Keeps a setting bolt from working loose in the end of a ram that strikes a drawbar two million times.
- Bolt: M16 x 1.5.
- Seat: the ram's flat end, 31 mm across, round the bolt. The ram is 35 mm in diameter, and nothing should stand out beyond that.
- Between the ram's end and the bolt's head there are 19.5 mm, of which at least 5 mm must stay free for setting.
- Tightened to 50 N m, from the side, while the ram is held.
- The bolt strikes with 44 kN, which the jammed collar passes on to the ram's end. Coolant mist. 4,000 a year.

There is no room for a hexagon outside 35 mm, so the collar is round, flush with the ram, and tightened with a hook spanner. Two radial holes, 5 mm wide and 5 mm deep, sit 90 degrees apart, so one of them can usually be reached.

At 50 N m the thread jams with about 50 / (0.18 × 0.016) = 17.4 kN. On the ram's end, 553 mm² round the bolt, that is 31 MPa. Jamming draws the bolt outward in the ram's thread, so each stroke pushes it back against the collar: at most 17.4 + 44 = 61.4 kN, or 111 MPa on the ram's end. The collar's thread would shear over about 380 mm², which makes some 160 MPa, where hardened and tempered C45 yields at about 250 MPa. C45, hardened so that the spanner's pin doesn't tear the holes, is enough; a dearer alloy would add nothing.

A thickness of 9.5 mm gives six turns of thread and leaves 10 mm free for setting. The piece is turned and tapped from bar, chamfered 1 mm on both rims, and blackened.

The model, in OpenSCAD:

```openscad
// Lock collar.

$fn = 96;

ROD_D = 35;
HOLD_HOLE = [5, 5];  // diameter and depth, for the hook spanner's pin
PUSH_D = 16;
COLLAR_H = 9.5;

// The room of a hole from above its mouth down along +z, with the drill's point.
module drilled(d, depth, above = 1) {
    rotate_extrude()
        polygon([
            [0, -above],
            [d / 2, -above],
            [d / 2, depth],
            [0, depth + 0.3 * d]
        ]);
}

module collar_body() {
    rotate_extrude()
        polygon([
            [PUSH_D / 2, 0],
            [ROD_D / 2 - 1, 0],
            [ROD_D / 2, 1],
            [ROD_D / 2, COLLAR_H - 1],
            [ROD_D / 2 - 1, COLLAR_H],
            [PUSH_D / 2, COLLAR_H]
        ]);
}

difference() {
    collar_body();
    for (a = [0, 90])
        rotate([0, 0, a])
            translate([ROD_D / 2, 0, COLLAR_H / 2])
                rotate([0, -90, 0])
                    drilled(HOLD_HOLE[0], HOLD_HOLE[1]);
}
```
